- Spaces six steel strings at the end of a guitar's fingerboard. It doesn't set their height; a zero fret does that.
- Datum: the neck's flat face (z = 0) and the fingerboard's end (y = 0, toward the head positive).
- Seat: 43 mm wide and 5.5 mm long. The head's veneer begins behind it.
- Strings: 0.28 to 1.17 mm thick, at x = ±3.7, ±11.1 and ±18.5 mm.
- Zero fret: at y = −4, its top at z = 7.1 on the middle line and curved to a radius of 350 mm like the board.
- Behind the nut the strings fall by 18° to 32°, depending on their tuner. They also turn sideways: the two middle strings (0.71 and 0.56 mm) outward by about 9°, the thickest inward by about 5°, the others less. Each presses down with up to about 50 N and slides when tuned.
- Replaceable. No hand filing.
- 1,000 a year.

Strings saw at a nut whenever they are tuned, so it needs a hard, even material that mills cleanly. Phenolic laminate does this and comes in uniform sheet. The nut is milled, then tumbled to take off the burrs.

It fills its seat, 43 x 5.5 mm, and stands 7.5 mm high at the middle with a top radius of 350 mm.

The slots must not lift a string off the zero fret. They therefore start about 0.35 mm below the fret's top, in line with a 5° fall. From there each floor curves down on an 11 mm radius and reaches 33° where the rounding of its back edge begins. That is steeper than the steepest string, so every string leaves the curve smoothly and never bends over the floor's back edge.

Sideways a plain straight slot would fall short. The 0.71 mm string leaves the floor about 3 mm before the back face and drifts 3 x tan 9° = 0.5 mm outward on the way, but has only 0.4 mm of room on each side. It would bend over the slot's sharp upright edge and could stick there when tuned. The back rim of every slot, both upright edges and the floor's edge between them, is therefore rounded to a radius of 1 mm, which the slot cutter can do. The rounding begins 1 mm before the back face, where the string has drifted only 2 x tan 9° = 0.3 mm and is still clear of the wall. With a radius of 0.5 mm it would begin at 2.5 x tan 9° = 0.4 mm, where the string already touches. A string that lies to one side of its slot bends over the round and not over an edge.

All slots are 1.5 mm wide. This takes the 1.17 mm string with room to slide, and one cutter makes all six.

The part in CadQuery (millimetres):

```python
"""Nut. The origin lies on the neck's flat face at the middle of the nut's length, 2.75 mm from the fingerboard's end; y runs toward the head."""

from math import cos, radians, sin, sqrt, tan
import cadquery as cq

NUT_W = 43
NUT_T = 5.5
ZERO_GAP = 4
BOARD_T, BOARD_R, NUT_H = 6, 350, 7.5
NUT_SLOT, NUT_FALL, NUT_ARC = 1.5, 5, 11  # round slots take the strings as they fall from the zero fret, and curve on down toward the rollers
FRET_H = 1.1
NUT_PITCH = 7.4
RIM_R = 1  # rounds the slots' back rims, where the strings turn sideways


def slope(angle):
    return tan(radians(angle))


def board_z(x):
    return BOARD_T - BOARD_R + sqrt(BOARD_R**2 - x**2)


STRINGS = [k - 2.5 for k in range(6)]
NUT_ARCS = [
    (
        x,
        -NUT_T / 2 - NUT_ARC * sin(radians(NUT_FALL)),
        board_z(x) + FRET_H - ZERO_GAP * slope(NUT_FALL) - NUT_ARC * cos(radians(NUT_FALL)),
    )
    for x in [s * NUT_PITCH for s in STRINGS]
]

edge_h = board_z(NUT_W / 2) + NUT_H - BOARD_T
nut = (
    cq.Workplane("XZ")
    .moveTo(-NUT_W / 2, 0)
    .lineTo(NUT_W / 2, 0)
    .lineTo(NUT_W / 2, edge_h)
    .threePointArc((0, NUT_H), (-NUT_W / 2, edge_h))
    .close()
    .extrude(NUT_T / 2, both=True)
)
for centre in NUT_ARCS:
    slot = (
        cq.Workplane("XZ", origin=centre)
        .center(0, NUT_ARC + NUT_T / 2)
        .slot2D(NUT_T, NUT_SLOT, 90)
        .revolve(45, (0, -NUT_ARC - NUT_T / 2, 0), (-1, -NUT_ARC - NUT_T / 2, 0))
    )
    nut = nut.cut(slot)
# the back face's edges without its outline are the slots' rims
nut = nut.faces(">Y").edges("not(%CIRCLE or <X or >X or <Z)").fillet(RIM_R)

result = nut
```
